A wheel-carrying rocker swings on this pin, 2.1 degrees each way, for the life of an indoor transport robot; 240 are needed a year. Measured inward from the outer face of the outer cheek, the pin sits in two reamed 25 mm holes in cheeks 9.5 thick, from 0 to 9.5 and from 109.5 to 119, and between them carries two lined bushes of 25 bore, each 21.5 long, with centres 77.5 apart. It bears 6.3 kN steadily and twice that in a jolt, centred 22.5 mm outward of the midpoint between the bushes, must go in and out through a window in a side wall that stands 42 mm outside the cheek (50 are free at the inner end), and is held by a plate 4.76 thick that lies on the outer cheek with its edge 8.8 from the pin's axis.

The load lies off the middle, so the outer bush bears 5.0 kN and the inner one 1.3. The outer cheek takes 4.45 kN, and its middle is 16 mm from the outer bush's. That is 71 N m, or 46 MPa in a 25 mm bar, and 93 in a jolt. Strength is easy; wear on the small swing matters more. The outer bush sees 9.3 MPa, and both want a hard, smooth track.

So I take C45 bright bar, face it to 132 mm, induction-harden it to 54 HRC and grind it to 24.96, which slides into the reamed holes. Both ends are chamfered to find the bushes.

The pin stands 11 mm out of the outer cheek, enough to grip, and passes the inner one by about 2. A slot 5 mm wide, with its floor 8 mm from the axis, takes the plate's edge. It stops the pin from sliding and from turning right round. The plate's edge stays 0.8 mm off the floor, though, so the pin can still turn nearly 3 degrees each way, more than the rocker swings. Only friction keeps the movement in the bushes, whose lining slips more easily than steel in the reamed holes. The slot lies outside the cheeks, where the pin carries no bending. The hardening ends 4 mm inside the cheek's face, so the slotted end stays tough.

The model, in OpenSCAD:

```openscad
// Pivot pin. z = 0 is the outer face of the outer cheek, and z points outward.

$fn = 96;

T5 = 4.76;
PIN_D = 25;
PIN_L = 132;
PIN_OUT = 11;
KEEPER_IN = 8;
KEEPER_R = 0.762;

PIN_OUTSIDE = [
    [PIN_D - 2, PIN_OUT],
    [PIN_D - 0.04, PIN_OUT - 1],
    [PIN_D - 0.04, PIN_OUT - PIN_L + 1.5],
    [PIN_D - 2, PIN_OUT - PIN_L]
];
KEEPER_SLOT = T5 + 0.24;

// Revolves [diameter, z] points about z.
module lathe(profile) {
    rotate_extrude()
        polygon([for (p = profile) [p[0] / 2, p[1]]]);
}

module pin() {
    difference() {
        lathe(concat(PIN_OUTSIDE, [[0, PIN_OUT - PIN_L], [0, PIN_OUT]]));
        rotate([90, 0, 0])
            linear_extrude(height = 2 * PIN_D, center = true)
                translate([KEEPER_IN, 0])
                    offset(r = KEEPER_R)
                        offset(delta = -KEEPER_R)
                            square([PIN_D, KEEPER_SLOT]);
    }
}

pin();
```
